A 0.1 kg camera has to ride beside the gripper of a kitchen robot, on a piece clamped between the tool flange and the gripper's coupling. From the flange's centre, four M6 bolts lie on a 50 mm circle at 45, 135, 225 and 315°, and a 6 mm dowel at 90°. The coupling is 68 mm across; its 31.46 mm spigot is 6 mm long and must still enter the flange's recess by 2 mm. The camera has two M3 screws 18 mm apart. It sits on the 90° side, about 65 mm out, and should adjust by 10 mm inward or outward. Its cable, with a plug 17 mm across, needs guiding beside it. One goes on each of 1,000 arms a year.

A flat plate does the whole job, so the bracket is laser-cut from 5052-H32 sheet, with no bend.

It is 3 mm thick, which leaves the spigot 3 mm in the recess. The camera's 1 N acts 31 mm beyond the coupling's edge. On a 62 mm wide plate that is 31 N mm / 93 mm³ = 0.3 MPa, so even hard shaking does no harm.

The clamped end is a 75 mm disc with a 31.8 mm hole for the spigot. Its five 6.6 mm holes pass the bolts and the dowel.

The arm reaches 84 mm from the centre. Three slots, 4 mm wide and 9 mm apart, lie 65 mm out; the outer two match the camera's screws. Each is 24 mm long and allows 10 mm of movement either way. At one side a ring with a 19 mm eye lets the plug through and guides the cable.

The model, in build123d:

```python
"""Camera bracket."""

from build123d import *

CLEAR = {2.5: 2.9, 3: 3.4, 4: 4.5, 5: 5.5, 6: 6.6}
WRIST_D = 75
ISO_PCD = 50
ISO_RECESS = 31.5
ISO_BOLTS = (45, 135, 225, 315)
PORT_ANGLE = 90
BRACKET_T, BRACKET_W, BRACKET_H, EYE = 3, 62, 84, (38, 70)


def circle(pcd, angles, z=0, at=Location()):
    return [at * Rot(0, 0, a) * Pos(pcd / 2, 0, z) for a in angles]


with BuildPart() as bracket:
    with BuildSketch():
        Circle(WRIST_D / 2)
        RectangleRounded(BRACKET_W, BRACKET_H, 6, align=(Align.CENTER, Align.MIN))
        with Locations(EYE):
            Circle(13)
            Circle(9.5, mode=Mode.SUBTRACT)
        with Locations(*[(x, BRACKET_H - 19) for x in (-9, 0, 9)]):
            SlotOverall(24, 4, rotation=90, mode=Mode.SUBTRACT)
        Circle(ISO_RECESS / 2 + 0.15, mode=Mode.SUBTRACT)
        with Locations(*circle(ISO_PCD, (*ISO_BOLTS, PORT_ANGLE))):
            Circle(CLEAR[6] / 2, mode=Mode.SUBTRACT)
    extrude(amount=BRACKET_T)

result = bracket.part
```
